- Job: hold a bronze pivot bush in the thin side plate of a welded lifting arm.
- Datum: the plate's inner face. The plate is 5 mm thick, of weldable steel, with a 38 mm hole.
- Bush: 30 mm seat, 20 mm long from the datum outward, pressed in from inside. Its 40 mm flange lies against the inner face.
- A grease groove runs round the bush from 8 to 14 mm outward of the datum, and must be fed from outside.
- The pivot pin ends 20 mm outward of the datum.
- A second bush sits in line in the opposite plate, 340 mm away between inner faces.
- Load: up to 11 kN radially, with slow swinging.
- Dusty surroundings. 120 a year.

A 5 mm plate can't seat a 20 mm bush, so the boss supplies the length. Less the bush's 6 mm groove, 14 mm of seat bears, and 11 kN / (30 × 14) is only 26 MPa.

It is a stepped round in weldable S355. A 37.8 mm spigot, 5 mm long, drops into the plate's hole and finishes flush inside, where the bush flange needs a flat seat. The 45 mm body stands 15 mm outside. Its shoulder sets the depth, and its rim takes the weld.

Welding would pull a finished bore out of line with the one 340 mm away. The boss is therefore turned with its bore small, and opened to 30 mm together with its twin after welding.

The M6 hole for a grease nipple lies 12 mm from the inner face. It opens into the bush's groove, and leaves 4 mm between hole and plate for the weld.

The part in CadQuery (millimetres):

```python
"""Pivot boss."""

import cadquery as cq

LEAD_IN = 0.5
BUSH_D = 30
BUSH_LONG = 20
ENCODER_D = 66
SIDE_T = 5
SPIGOT_D, BOSS_D, BOSS_GREASE_Z = 38, 45, 12

spigot = (
    cq.Workplane("XY")
    .circle((SPIGOT_D - 0.2) / 2)
    .extrude(SIDE_T)
    .faces("<Z")
    .edges()
    .chamfer(LEAD_IN)
)

boss = (
    cq.Workplane("XY", origin=(0, 0, SIDE_T))
    .circle(BOSS_D / 2)
    .extrude(BUSH_LONG - SIDE_T)
    .edges("%CIRCLE")
    .chamfer(LEAD_IN)
)

bore = cq.Workplane("XY").circle(BUSH_D / 2).extrude(BUSH_LONG)

part = (
    spigot.union(boss)
    .cut(bore)
    .edges("%CIRCLE")
    .edges(cq.selectors.RadiusNthSelector(0))
    .chamfer(LEAD_IN)
)

# M6 grease nipple
nipple = cq.Workplane("YZ", origin=(0, 0, BOSS_GREASE_Z)).circle(6 / 2).extrude(ENCODER_D)

result = part.cut(nipple)
```
